Design the intermediate shaft of a two-stage belt drive that turns a sample rack. It stands upright; measure from the lower face of its lower bearing. Both bearings are 608 (bore 8, inner ring 12.5 outside). They fill 0 to 7 and 26 to 33 above that face, in a housing open at both ends.

Two pulleys with 8 mm bores hang below. The larger reaches from 4 to 20 below, with its belt at 15.5 and an M4 set screw at 7.5. The smaller reaches from 20.6 to 40.4 below, with its belt at 34 and its set screw at 24.2. At the peak torque of 0.6 N m the lower belt pulls with about 120 N, the upper one with 35 N the opposite way. Speed stays under 20 rpm. The shaft must not shift endways. Fifty a year.

Both pulleys overhang the bearings, so bending decides. At the lower bearing's face the belts give about 120 × 33.5 - 35 × 15 = 3,500 N mm. The circlip's groove sits just there and leaves 7.6 mm, so the stress is about 80 MPa, before the notch's effect. Stainless 303 bears that and turns well.

The shaft is turned from bar against a centre. A head, 11.5 across and 3 high, stands on the upper bearing's inner ring without touching its outer one. A circlip under the lower bearing stops the shaft from rising. The length between them is 8.005, a light press in both inner rings. Below the groove it is 7.98, so the pulleys slide on.

One flat, 0.5 deep, runs from 5 to 29 below the datum. It takes both set screws and keeps their burrs off the pulleys' bores.

CAD program (FreeCAD, mm):

```python
"""Countershaft, upright as in use. z = 0 is the bench on which the machine stands; the datum, the lower face of the lower bearing, lies at z = 154."""

import FreeCAD as App
import Part
from FreeCAD import Vector

LEAD_IN = 0.4
JOURNAL = 0.005
DRIVE_Z = 157
COUNTER_H = 30
COUNTER_FOOT = 113
COUNTER_FLAT = (8, 125, 149, 0.5)


def section(points):
    """Half section of a round piece from (radius, z) points, anticlockwise."""
    corners = [Vector(r, 0, z) for r, z in points]
    return Part.Face(Part.makePolygon(corners + corners[:1]))


def shaft_flat(d, start, end, deep):
    return Part.makeBox(2 * deep, d, end - start, Vector(d / 2 - deep, -d / 2, start))


COUNTER_CLIP = DRIVE_Z - 3 - 0.9

top = DRIVE_Z + COUNTER_H
lower_r = (8 - 0.02) / 2
journal_r = (8 + JOURNAL) / 2
head_r = 11.5 / 2

half = section([
    (0, COUNTER_FOOT),
    (lower_r - LEAD_IN, COUNTER_FOOT),
    (lower_r, COUNTER_FOOT + LEAD_IN),
    # clip groove
    (lower_r, COUNTER_CLIP),
    (3.8, COUNTER_CLIP),
    (3.8, COUNTER_CLIP + 0.9),
    (journal_r, COUNTER_CLIP + 0.9),
    # head
    (journal_r, top),
    (head_r - LEAD_IN, top),
    (head_r, top + LEAD_IN),
    (head_r, top + 3 - LEAD_IN),
    (head_r - LEAD_IN, top + 3),
    (0, top + 3),
])
shaft = half.revolve(Vector(0, 0, 0), Vector(0, 0, 1), 360)
shaft = shaft.cut(shaft_flat(*COUNTER_FLAT))

result = shaft
Part.show(result)
```
